Design the rear cover that protects a motor's encoder. z = 0 is the rear bell's back face, z forward, y up toward the cable hood.

- Bell: 60 square, corners cut back 10 each way, with a round lip 55.5 across and 1.2 high.
- Four M3 × 25 screws into the bell at (26.5, -17) and quarter turns, 9 mm of thread engaged, heads 5.5 × 3.
- Inside: encoder board 52 across, parts to z = -13.6, shaft end at z = -15.
- A plug 13.9 wide, z = -4.8 to -9.2, is pushed in from above at x = 0; motor leads take the same way.
- Hood on the top face: two 2.2 tapping screws at x = ±12.7, z = -9.55, tips at y = 23.3 (the bell's top is y = 30).

It may reach 30 behind the bell. IP30, parcels dropped, 60 N pulls on the hood's cables, surfaces near 100 °C. Quantity: 20,000 a year.

It must take knocks near 100 °C and hold tapping screws, so I mould it in PA6-GF30, with 2 mm walls and 1 degree of draft.

The outline follows the bell, corners included. The hollow is 56 square at its mouth and drops over the 55.5 lip, which centres it. It is 17 deep, so the shaft end keeps at least 2 mm. The back carries a low dome, 2 high, which the inside follows; the whole cover is 21 long.

The screw seats lie at z = -16, which leaves 9 mm of a 25 mm screw for the bell. The heads sit in notches 3 deep, open to the side, and end level with the back. Bosses 6.8 across at the mouth bring the clamping force straight to the bell.

A notch in the top, 15.8 wide at the mouth and 11 deep, passes the plug and the leads. Two inner bosses take the hood's screws in 1.8 pilots; a second hole behind each keeps the boss from being a thick lump. One slide forms all four.

The part in CadQuery (millimetres):

```python
"""Cover. z = 0 lies on the rear bell."""

import math
import cadquery as cq

FRAME = 60.0
RECESS, RECESS_R, LOBE_R = 10.0, 4.0, 2.0
SCREW_OUT, SCREW_SIDE = 26.5, 17.0  # the first of four screws, a quarter turn apart
NOTCH_W = 6.6  # open pocket round a screw head
COVER_SEAT = 3.0
M3_CLEAR = 3.4
SHEET_T, STATOR_SHEETS = 0.5, 126  # the motor's stack: its length helps to place the rear bell's back behind the mounting face
FRONT_L, REAR_L, COVER_L = 11.5, 12.5, 19.0
STACK_L = STATOR_SHEETS * SHEET_T
STACK_FRONT = -FRONT_L
STACK_REAR = STACK_FRONT - STACK_L
BODY_REAR = STACK_REAR - REAR_L
DRAFT_IN = 3.0
WAY_W = 15.0
WALL, DRAFT = 2.0, 1.0
INSIDE_R = 0.5
DOME_FOOT, DOME_TOP, DOME_H, DOME_BLEND, COVER_EDGE = 48.0, 39.0, 2.0, 3.0, 0.5
COVER_BOSS_D, COVER_WAY_L = 6.8, 11.0
TAPPING_BOSS, TAPPING_FOOT, TAPPING_PILOT = 4.4, 23.0, 1.8
OUTLET_AT = -88.25
OUTLET_PITCH_L, OUTLET_PITCH_W, TOWER_T = 16.6, 25.4, 1.6


def polar(r, degrees):
    return r * math.cos(math.radians(degrees)), r * math.sin(math.radians(degrees))


def turned(point, degrees):
    return polar(math.hypot(*point[:2]), math.degrees(math.atan2(point[1], point[0])) + degrees)


def slope(height, degrees):
    return height * math.tan(math.radians(degrees))


def quarters(point):
    return [turned(point, 90 * k) for k in range(4)]


COVER_PLACES = quarters((SCREW_OUT, -SCREW_SIDE))
OUTLET_REAR_SCREW = OUTLET_AT - OUTLET_PITCH_L / 2
OUTLET_SIDES = (-OUTLET_PITCH_W / 2, OUTLET_PITCH_W / 2)
COVER_PINS = [(x, BODY_REAR - OUTLET_REAR_SCREW + back) for x in OUTLET_SIDES for back in (0, TAPPING_BOSS)]
FROM_TOP = cq.Plane(origin=(0, FRAME / 2, 0), xDir=(1, 0, 0), normal=(0, 1, 0))


def cone(bottom_r, top_r, height):
    """A cone that hangs down from the origin."""
    return cq.Solid.makeCone(bottom_r, top_r, height, cq.Vector(0, 0, -height), cq.Vector(0, 0, 1))


def body_outline(inset=0.0):
    """The square with four recessed corners."""
    half = FRAME / 2 - inset
    return (
        cq.Sketch()
        .rect(2 * half, 2 * half)
        .rarray(FRAME, FRAME, 2, 2)
        .rect(2 * (RECESS + inset), 2 * (RECESS + inset), mode="s")
        .reset()
        .vertices("not (<X or >X or <Y or >Y)")
        .fillet(RECESS_R + inset)
        .reset()
        .vertices("<X or >X or <Y or >Y")
        .fillet(max(LOBE_R - inset, 1.0))
        .reset()
    )


def head_notch(width, reach=10.0):
    """A pocket round a screw head, open toward +x."""
    return (
        cq.Workplane("XY")
        .center(reach / 2, 0)
        .slot2D(reach + width, width)
        .extrude(COVER_SEAT, taper=DRAFT)
        .val()
    )


def notch_places(places):
    return [cq.Location((x, y, 0), (0, 0, 1), 90 * k) for k, (x, y) in enumerate(places)]


def head_notches(width, z):
    return (
        cq.Workplane("XY", origin=(0, 0, z))
        .pushPoints(notch_places(COVER_PLACES))
        .eachpoint(head_notch(width), True)
    )


def cover_room():
    """The hollow of the cover, round its screw bosses."""
    depth = COVER_L - WALL
    room = (
        cq.Workplane("XY")
        .placeSketch(body_outline(WALL))
        .extrude(-depth, taper=DRAFT)
        .faces("<Z")
        .edges()
        .fillet(INSIDE_R)
    )
    dome = cone(DOME_TOP / 2 - 0.4, DOME_FOOT / 2 - 0.4, DOME_H).moved(cq.Location((0, 0, -depth)))
    screw_bosses = (
        cq.Workplane("XY")
        .pushPoints(COVER_PLACES)
        .eachpoint(cone(COVER_BOSS_D / 2 + slope(depth, DRAFT), COVER_BOSS_D / 2, depth), True)
    )
    # the walls behind the screw heads
    walls = head_notches(NOTCH_W + 2 * TOWER_T, -depth)
    # bosses for the outlet's tapping screws
    tapping_outline = (
        cq.Sketch()
        .push([(x, TAPPING_FOOT + RECESS / 2) for x in OUTLET_SIDES])
        .rect(TAPPING_BOSS, RECESS)
        .reset()
        .vertices()
        .fillet(1.0)
        .reset()
    )
    tapping_bosses = (
        cq.Workplane("XY", origin=(0, 0, -depth))
        .placeSketch(tapping_outline)
        .extrude(depth + OUTLET_REAR_SCREW - BODY_REAR + TAPPING_BOSS / 2, taper=DRAFT)
    )
    return room.union(dome).cut(screw_bosses).cut(walls).cut(tapping_bosses)


def cover_way():
    """The notch that lets the leads up into the outlet."""
    return (
        cq.Workplane("XY")
        .center(0, FRAME / 2)
        .rect(WAY_W + 0.8, RECESS)
        .extrude(-COVER_WAY_L, taper=DRAFT_IN)
        .faces("<Z")
        .edges("|Y")
        .fillet(1.5)
    )


def cover_screw_holes():
    length = COVER_L - COVER_SEAT
    return (
        cq.Workplane("XY")
        .pushPoints(COVER_PLACES)
        .eachpoint(cone(M3_CLEAR / 2, M3_CLEAR / 2 + slope(length, DRAFT / 2), length), True)
    )


def cover_pilot_holes():
    """One for each tapping screw, and one behind it that cores out the boss."""
    return (
        cq.Workplane(FROM_TOP)
        .pushPoints(COVER_PINS)
        .eachpoint(cone(TAPPING_PILOT / 2 - 0.06, TAPPING_PILOT / 2, FRAME / 2 - TAPPING_FOOT + 0.5), True)
    )


cover = (
    cq.Workplane("XY")
    .placeSketch(body_outline())
    .extrude(-COVER_L, taper=DRAFT)
    .faces("<Z")
    .edges()
    .fillet(COVER_EDGE)
    .union(cone(DOME_TOP / 2, DOME_FOOT / 2, DOME_H).moved(cq.Location((0, 0, -COVER_L))))
    .edges("%CIRCLE")
    .filter(lambda e: e.radius() > DOME_TOP / 2 - 1)
    .fillet(DOME_BLEND)
    .cut(head_notches(NOTCH_W, -COVER_L))
    .cut(cover_room())
    .cut(cover_way())
    .cut(cover_screw_holes())
    .cut(cover_pilot_holes())
)

result = cover
```
